Four M5 screws hold a printed plastic post to a 6 mm stainless plate on an outdoor cleaning robot, and each needs a sleeve that lets it stay tight for years. The plate's upper face is the datum, and the screw threads into it. The post has a 7.8 mm hole from there up to a ledge at 21 mm, where the hole widens to 12 mm. The screw is tightened to about 4 kN, and its head is 8.5 mm across. Someone leaning on the pole that the post carries pulls up to 560 N through each place. That makes 160 sleeves a year.

Plastic under a tight screw creeps and the preload goes, so the screw must close on metal from its head to the plate. The sleeve stands on the plate with a 7.5 mm body and a 5.5 mm bore. That ring of 20 mm² carries 4 kN at about 196 MPa, which 6061-T6 bears and a plastic sleeve would not.

The post still has to be held down. A flange 11.5 mm across and 3 mm thick sits on the ledge at 21 mm. It bears on about 56 mm² of plastic, so 560 N alone gives 10 MPa there, and most of the preload bypasses the post. A body of 21 mm, just the height of the ledge, would leave a post printed 0.2 mm low there loose by that much. So the body is 20.8 mm long: pressing the ledge down by 0.2 mm takes about 1 kN of the screw's 4 kN if only the plastic straight under the flange gives, and the sleeve still closes on the plate. With the pull of 560 N on top, the ledge then bears about 1.56 kN, or 28 MPa, where printed ASA yields at about 40 MPa. A post that is solid round the hole, or printed 0.2 mm high, presses back harder, and its ledge may yield a little; that takes about 2.2 kN, so the sleeve closes there too. Creep will ease that press over the years, but the rest of the 4 kN goes through the sleeve and keeps the screw tight. The flange also gives the screw head a full seat. The sleeve is round throughout, so it is turned, drilled and parted from bright bar, then tumbled to take off the burrs.

The part in CadQuery (millimetres):

```python
"""Tie sleeve. Stands on the swivel plate and takes the tie screw's preload; its flange holds the post down. Z = 0 is the underside of the flange; the plate's upper face lies at z = -20.8."""

import cadquery as cq

CLEAR = {3: 3.4, 4: 4.5, 5: 5.5, 6: 6.6, 8: 9}  # clearance holes, ISO 273
TIE_SINK_D = 12
TIE_GRIP, TIE_SLEEVE_D, TIE_FLANGE = 21, 7.5, 3  # the tie screws close on metal sleeves
TIE_PRESS = 0.2  # the body is so much shorter than the post's ledge is high, and the flange presses the post down

TIE_FLANGE_D = TIE_SINK_D - 0.5

result = (
    cq.Workplane("XY")
    .circle(TIE_FLANGE_D / 2)
    .circle(CLEAR[5] / 2)
    .extrude(TIE_FLANGE)
    .union(
        cq.Workplane("XY")
        .circle(TIE_SLEEVE_D / 2)
        .circle(CLEAR[5] / 2)
        .extrude(TIE_PRESS - TIE_GRIP)
    )
)
```
